One part has to serve in three places on a toy robot: as the head, as the carrier between the wheels, and as a skid under the tail. That makes 300,000 a year.

The datum is the main screw, on the mounting face. It is a 9 mm screw in all three places, with 2.9 mm of thread length for your part where a nut sits in it, and 5.5 mm in the head. Two side positions share an axis 17.5 mm from that face, and their outer faces are 31 mm apart. In the carrier they take 9 mm threaded axles. In the head they take soft plugs made for a 9.5 mm hole in a 2.5 mm wall. As the skid, the far ends slide on the floor.

Nuts are 15 mm square and 5 mm thick, and must not turn while a child drives the screw at 0.5 N·m. Screw heads are 16 mm across. In the head, a 22 mm washer sits inside on a level seat. A push of 70 N is shared by two wheels, whose middles lie 31 mm outside the side faces. A spare screw position beside the main one would help free building.

A U with two ears covers all three jobs, so one PP tool makes them all. The core forms the inside, and a slide on each side forms an ear's outer face and hole. The wall is 2.5 mm, as the plugs and the screw length ask, and the part is 22 mm wide.

Nuts are held by shape. The base has a pocket 15.4 mm square and 2 mm deep. Each ear has two upright ribs, 15.4 mm apart, between which a nut slides in from the open end until a ledge stops it level with the hole.

The base is thickened to 4.5 mm round its pocket. That gives the washer a level seat and stiffens the ears against the wheels' leverage. I expect about 20 MPa under the 70 N push, which is to be tested.

The ears end in a radius of about 10.8 mm, so they slide when the part is a skid. A tab carries the spare hole, 16 mm from the main one. On a 2.5 mm tab the raised base ends 5.3 mm from that hole's axis, where a nut needs 7.5 mm and a screw head 8 mm to lie flat. So the tab is 4.5 mm thick, level with the base, and carries two walls, 15.4 mm apart, to hold the nut. They are 2.6 mm high, which leaves 2 mm of straight side below their rounded edges. The screw comes from the outer face, as its 16 mm head doesn't fit between the walls. The carrier's screw still has 5.8 mm for the piece that is fixed there.

On this robot the spare hole stays blocked in all three places even so. A 22 mm washer lies round the main screw, inside the head and outside the carrier and the skid, and comes within 5 mm of the hole's axis. The hole serves a child who builds without that washer.

The model, in CadQuery:

```python
"""U bracket. Its base stands on z = 0, with the ears along +Z and the tab toward -Y. A pocket in the base, a channel in each ear and two walls on the tab keep a nut from turning."""

import math
import cadquery as cq

HOLE = 9.5
NUT = 15
NUT_CORNER = 2.5
CHANNEL = 15.4  # between the walls that keep a nut from turning
DRAFT = 0.6
EDGE = 0.6  # radius of the outer edges
LEAD_IN = 0.4
WIDTH, WALL, BEND, STEP = 22, 2.5, 1.6, 16
RIB, RIB_HIGH, RIB_INSET, RIB_PAST, TAB_RIB_PAST = 1.8, 2.6, 0.15, 3, 3.5  # the tab's ribs are the walls that hold its nut
RECESS, RECESS_DEEP = 13, 0.5
SPAN, EAR, TAB_WIDTH, EAR_RIB, NUT_LEDGE = 31, 17.5, 20.5, 2, 1.3
LAND = 4.5  # the base round its nut's pocket, and the tab: a level seat for a washer or the spare hole's nut
SIDES = (1, -1)  # the ears stand on +X and -X


def sin(degrees):
    return math.sin(math.radians(degrees))


def cos(degrees):
    return math.cos(math.radians(degrees))


def tan(degrees):
    return math.tan(math.radians(degrees))


def both_sides(half):
    return half + [(-x, z) for x, z in reversed(half)]


def rounded_rect(long, wide, radius):
    return cq.Sketch().rect(long, wide).vertices().fillet(radius)


def bolt_hole(deep, recess=False):
    """The kit's hole, from z = 0 down, with a lead-in or a shallow recess at its mouth."""
    r, over = HOLE / 2, 0.3
    if recess:
        mouth = [(RECESS / 2 + over, over), (RECESS / 2 - RECESS_DEEP, -RECESS_DEEP), (r, -RECESS_DEEP)]
    else:
        mouth = [(r + LEAD_IN + over, over), (r, -LEAD_IN)]
    return (
        cq.Workplane("XZ")
        .polyline([(0, over), *mouth, (r, -deep - over), (0, -deep - over)])
        .close()
        .revolve(360, (0, 0, 0), (0, 1, 0))
    )


def lug(plane, wide, root, reach):
    """A tongue from y = root with a round end about (0, reach); it narrows by the draft."""
    r = wide / 2 - (reach - root) * tan(DRAFT)
    x, y = r * cos(DRAFT), reach + r * sin(DRAFT)
    return (
        cq.Workplane(plane)
        .moveTo(-x, y)
        .lineTo(-wide / 2, root)
        .lineTo(wide / 2, root)
        .lineTo(x, y)
        .threePointArc((0, reach + r), (-x, y))
        .close()
    )


def lying_rib(x, y, z, long, high=RIB_HIGH):
    """A rib that stands on a wall's face at height z and runs along Y."""
    return (
        cq.Workplane(origin=(x, y, z - WALL / 2))
        .box(RIB, long, WALL / 2 + high, centered=(True, True, False))
        .edges("not <Z")
        .fillet(EDGE)
    )


def upright_rib(x, y, start, end):
    """A rib along Z inside an ear; x and y are its faces at start, and it tapers toward end."""
    return (
        cq.Workplane(origin=(sum(x) / 2, sum(y) / 2, start))
        .placeSketch(rounded_rect(abs(x[1] - x[0]), abs(y[1] - y[0]), EDGE + 0.2))
        .extrude(end - start, taper=DRAFT)
    )


def ear_inside(z):
    return SPAN / 2 - WALL + (z - EAR) * tan(DRAFT)


tall, inner, rim = EAR + WIDTH / 2 + 1, SPAN / 2 - WALL, WIDTH / 2 - RIB_INSET
tab_rib = STEP + TAB_RIB_PAST - rim + RIB

# the bent strip, with its ears rounded and its outline's edges softened
part = (
    cq.Workplane("XZ")
    .polyline(both_sides([(SPAN / 2, 0), (SPAN / 2, tall), (ear_inside(tall), tall), (ear_inside(WALL), WALL)]))
    .close()
    .extrude(WIDTH, both=True)
    .edges("|Y")
    .edges(">>Z[1]")
    .fillet(0.8)
    .edges("|Y and <Z")
    .fillet(BEND)
    .intersect(lug("YZ", WIDTH, -1, EAR).extrude(SPAN, both=True))
    .edges("not |Y")
    .filter(lambda edge: abs(edge.Center().z - EAR) > 1)  # not where an ear's flanks run into its round end
    .fillet(EDGE)
)

tab = (
    lug("XY", TAB_WIDTH, WIDTH / 2 - 2, STEP)
    .extrude(LAND)
    .edges("not (|Z or <Y)")
    .fillet(EDGE)
    .rotate((0, 0, 0), (0, 0, 1), 180)
)
land = (
    cq.Workplane(origin=(0, 0, WALL / 2))
    .rect(2 * inner + WALL / 2, 2 * (rim - RIB_INSET))
    .extrude(LAND - WALL / 2, taper=DRAFT)
)
pocket = (
    cq.Workplane(origin=(0, 0, WALL))
    .placeSketch(rounded_rect(CHANNEL, CHANNEL, NUT_CORNER))
    .extrude(LAND, taper=-2)
)
part = part.union(tab).union(land).cut(pocket)

for side in SIDES:
    for edge in SIDES:
        part = part.union(
            upright_rib(
                (side * (inner - EAR_RIB - 0.3), side * (inner + WALL / 2)),
                (edge * CHANNEL / 2, edge * rim),
                WALL / 2,
                EAR + RIB_PAST,
            )
        )
    part = part.union(
        upright_rib(
            (side * (inner - NUT_LEDGE - 0.2), side * (inner + 1)),
            (1 - rim, rim - 1),
            WALL / 2,
            EAR - NUT / 2 - LEAD_IN,
        )
    )
    part = part.union(lying_rib(side * (CHANNEL + RIB) / 2, tab_rib / 2 - STEP - TAB_RIB_PAST, LAND, tab_rib))
    part = part.cut(bolt_hole(WALL).rotate((0, 0, 0), (0, 1, 0), side * 90).translate((side * SPAN / 2, 0, EAR)))

for y in (0, -STEP):
    part = part.cut(bolt_hole(LAND, recess=True).rotate((0, 0, 0), (0, 1, 0), 180).translate((0, y, 0)))

result = part
```
